This is the second or third coil of a phase in an ironless wind generator. Three coils in series make a phase, and three phases in star should give 19.9 V between lines and 11.6 A at 900 rpm.

Nine coils lie flat in a ring, 40° apart, potted in a resin disc 9.3 mm thick with a 0.3 mm cloth on each face. Twelve magnet poles pass on both sides, from 38.5 to 70 mm radius, with 0.54 T between them. Bushes 7.9 mm thick stand on a 56 mm circle, midway between the coils.

Wire links, 1.7 mm thick, connect the coil at its outer end. Their middles lie 74.6 mm from the axis, 3.5 mm above the disc's mid-plane and 3.5 mm below. Elsewhere the links keep outside 74.4 mm radius.

The crew winds by hand on a bench, 18,000 a year.

Each coil must supply 19.9 / 1.73 / 3 = 3.8 V. With 42 turns it gives at most 42 × 2 × 0.54 T × 0.0315 m × 5.1 m/s = 7.3 V peak, or 5.2 V rms. The margin covers resistance and turns that don't all face a pole together.

It is wound from enamelled copper strip round three pins. The flanks then follow the 20° lines between neighbours and leave an even 2.2 mm of resin there. The legs are 11.7 mm wide round a tapered eye, and the coil spans 31.5 to 73.8 mm along its middle.

The winding starts in its middle and runs out in two layers, 8.7 mm thick together, so both ends lie outside, where the links reach them. Each turn is three strips of 1.4 × 0.5 mm side by side: 11.6 / 2.1 = 5.5 A/mm². Eddy loss from the sideways field grows with the square of strip width, so one 4.2 mm strip would lose nine times as much.

The model, in build123d:

```python
"""Coil."""

from build123d import *

STATOR_T = 9.3
CLOTH_T = 0.3
COIL_LEG, COIL_T = 11.7, STATOR_T - 2 * CLOTH_T
EYE_R, EYE_IN, EYE_OUT, EYE_SPREAD = 3, 46.2, 59.1, 4.7  # the winding former: three pins


def round_the_former(reach):
    with BuildSketch(mode=Mode.PRIVATE) as outline:
        Polygon((EYE_IN, 0), (EYE_OUT, -EYE_SPREAD), (EYE_OUT, EYE_SPREAD), align=None)
        offset(amount=reach)
    return outline.sketch


with BuildPart() as coil:
    extrude(round_the_former(EYE_R + COIL_LEG), amount=COIL_T / 2, both=True)
    extrude(round_the_former(EYE_R), amount=STATOR_T, both=True, mode=Mode.SUBTRACT)

result = coil.part
```
